A touch panel in a white sheet-metal printer needs a front frame that holds it in its 87 x 127 mm housing and hides its edges. From the housing's middle, the panel spans x -35.7 to 31.5 mm and z -52.5 to 53 mm, its view x -27 to 30.5 and z -50.5 to 51 must stay open, and M4 threads wait at (-38.5, ±57), (36, ±57) and (36, 0); the printer's opening ends 44.5 mm to the left and 64 mm above, with a corner of 8 mm radius between, and its face is 2.5 mm ahead of the housing. Foam behind the panel presses it forward, users lean on the edge and wipe it with alcohol, and 150 a year are needed.

The panel is pushed forward by foam, so the frame has to lap it on all four sides. The 57.9 x 101.9 mm window leaves 8.5 mm of lap on the left, 1.8 mm above and below and 0.8 mm on the right, where the view comes closest to the panel's edge. Its corners are cut square, because 1 mm radii on a window of the view's own size would cover the view's corners by 0.4 mm. It is 0.2 mm larger than the view on every side, because the powder coat takes up to 0.1 mm there and slightly rounds the corners.

A flat 2.5 mm aluminium plate brings the face level with the printer's. Laser cutting needs no tool for it, and tumbling and white powder coating give a smooth edge that wipes clean. Plastic would also do, but would not match the painted frame.

The outline is 87 x 127 mm with 7 mm corners. That stays 1 mm clear of the opening on the left and 0.5 mm above. The five holes are 4.5 mm, so the M4 screws find their threads without forcing the plate. Button heads 7.6 mm wide still lie inside the edge, by 1.2 mm at the left.

The part in FreeCAD (millimetres):

```python
"""Bezel."""

import FreeCAD as App
import Part
from FreeCAD import Vector

M4_HOLE = 4.5
T = 2.5
BEZEL_W = 87
BEZEL_H = 127
BEZEL_R = 7
WINDOW = (-27.2, 30.7, -50.7, 51.2)  # from the bezel's middle: the view, and 0.2 on every side for the coat
BEZEL_SCREWS = [(-38.5, 57), (36, 57), (36, 0), (-38.5, -57), (36, -57)]
BACK = Vector(0, 1, 0)

bezel = Part.makeBox(BEZEL_W, T, BEZEL_H, Vector(-BEZEL_W / 2, -T, -BEZEL_H / 2))
corners = [e for e in bezel.Edges if abs(e.Length - T) < 1e-6]
bezel = bezel.makeFillet(BEZEL_R, corners)

x0, x1, z0, z1 = WINDOW
window = Part.makeBox(x1 - x0, T, z1 - z0, Vector(x0, -T, z0))  # square corners, which leave the view's corners open
holes = [Part.makeCylinder(M4_HOLE / 2, T, Vector(x, -T, z), BACK) for x, z in BEZEL_SCREWS]
bezel = bezel.cut([window] + holes)

result = bezel
Part.show(result)
```
